An ejector lever on each card's front panel needs a bearing block, 2100 a year. All sizes are from the lever's pivot axis.

- Panel: front face 0.34 mm behind, 2.66 mm thick. Its lower corner is cut away up to 4.5 mm above the axis. It has a 2.8 mm screw hole 9.8 above, backed by a bracket with an M2.5 thread, and a slot 4.5 wide and 3 high, centred 5.34 to the right and 13.5 above.
- Rack rail: face 3.0 behind; a lip ahead of it reaches up to 7.7 below.
- Lever: 20 mm wide, on a 2 mm spring pin held by the block. Its cheeks are 15 mm apart and sweep 4.0 mm above the axis. It stops, upright and at 55 degrees, on a flat 2.66 ahead. In both positions a 1.1 mm hole in each cheek lies 4.5 below and 0.34 behind, for a click.

Ejecting a card pulls the pin forward with 40 N. Hands touch the block.

The block holds the pin, stops the lever and gives it a click at both ends of its swing. So many small features at 2100 a year suit a zinc die casting, nickel plated for handling.

A 3 mm plate lies on the panel, and its front is the lever's stop. Alone it is too thin: the 2 mm pin hole would break out at the back. A lug 2.3 mm deep reaches into the panel's cut-out, leaves 1.6 mm of metal behind the hole, and clears the rail by 0.36 mm.

The knuckle is 14.2 mm wide between the cheeks. A round nub stands 0.5 mm out of each side and clicks into the cheek holes. The nubs are centred on the parting face, so they need no slides. Draft is 2 degrees. Fingers reach over the edges round the plate's front to the lever and would scrape on sharp ones, so these are rounded to 0.3 mm.

One countersunk M2.5 screw holds the block, and a key in the panel's slot stops it turning. The 40 N pull pries about the top edge, so the screw takes 40 x 13.5/3.7 = 146 N. Beside the screw the plate sees 40 x 9.8/(14.4 x 3²/6) = 18 MPa, low for zinc.

CAD program (CadQuery, mm):

```python
"""Handle block."""

import cadquery as cq

HP = 5.08
SHEET = 2.66
GAP = 0.4  # between the lug's top and the panel's cut-out
M25, M3, M4 = 2.5, 3, 4
CLEAR = {M25: 2.8, M3: 3.4, M4: 4.5}
SUNK_D = 5.4
PANEL_R = 0.5
EDGE_R = 0.3  # round the plate's front, where fingers reach over
CAST_DRAFT = 2
HANDLE_X = 2 * HP
LOWER_Z = 19.3
PIVOT_Y = -3
PIVOT_Z = 9.5
PIN_D = 2
HANDLE_W = 20
PANEL_FACE = -SHEET - PIVOT_Y
BLOCK_T, BLOCK_TOP, BLOCK_SHOULDER, BLOCK_FOOT, KNUCKLE_W, LUG_T = 3, 13.5, 4.5, -7.3, 14.2, 2.3
NUB = (PANEL_FACE, -4.5)
NUB_R = 1.2
NUB_H = 0.5
KEY_X, KEY_Z, KEY, KEY_SLOT = 15.5, 23, (4, 1.1), (4.5, 3)
NOTCH_Z = PIVOT_Z + BLOCK_SHOULDER


def lug(x, z, width, height):
    profile = cq.Sketch().rect(height, width).vertices().fillet(PANEL_R)
    return (
        cq.Workplane("ZX", origin=(x, PANEL_FACE, z))
        .placeSketch(profile)
        .extrude(LUG_T, taper=CAST_DRAFT)
    )


def block_casting():
    outline = [
        (-KNUCKLE_W / 2, BLOCK_FOOT),
        (KNUCKLE_W / 2, BLOCK_FOOT),
        (KNUCKLE_W / 2, BLOCK_SHOULDER),
        (HANDLE_W / 2, BLOCK_SHOULDER),
        (HANDLE_W / 2, BLOCK_TOP),
        (-HANDLE_W / 2, BLOCK_TOP),
        (-HANDLE_W / 2, BLOCK_SHOULDER),
        (-KNUCKLE_W / 2, BLOCK_SHOULDER),
        (-KNUCKLE_W / 2, BLOCK_FOOT),
    ]
    plate = (
        cq.Workplane("XZ", origin=(0, PANEL_FACE, 0))
        .placeSketch(cq.Sketch().polygon(outline).vertices().fillet(PANEL_R))
        .extrude(BLOCK_T, taper=CAST_DRAFT)
        .faces("<Y")
        .edges()
        .fillet(EDGE_R)
    )
    # the pin's lug in the notch, the key in its slot
    lug_top = NOTCH_Z - PIVOT_Z - GAP
    pin_lug = lug(0, (BLOCK_FOOT + lug_top) / 2, KNUCKLE_W, lug_top - BLOCK_FOOT)
    key = lug(KEY_X - HANDLE_X, KEY_Z - PIVOT_Z - KEY_SLOT[1] / 4, *KEY)
    nubs = (
        cq.Workplane("XY", origin=(0, *NUB))
        .rarray(KNUCKLE_W + 2 * (NUB_H - NUB_R), 1, 2, 1)
        .sphere(NUB_R)
    )
    return plate.union(pin_lug).union(key).union(nubs)


pin_hole = cq.Workplane("YZ").circle(PIN_D / 2).extrude(HANDLE_W, both=True)

result = (
    block_casting()
    .copyWorkplane(cq.Workplane("XZ", origin=(0, PANEL_FACE - BLOCK_T, 0)))
    .pushPoints([(0, LOWER_Z - PIVOT_Z)])
    .cskHole(CLEAR[M25], SUNK_D, 90)
    .cut(pin_hole)
)
```
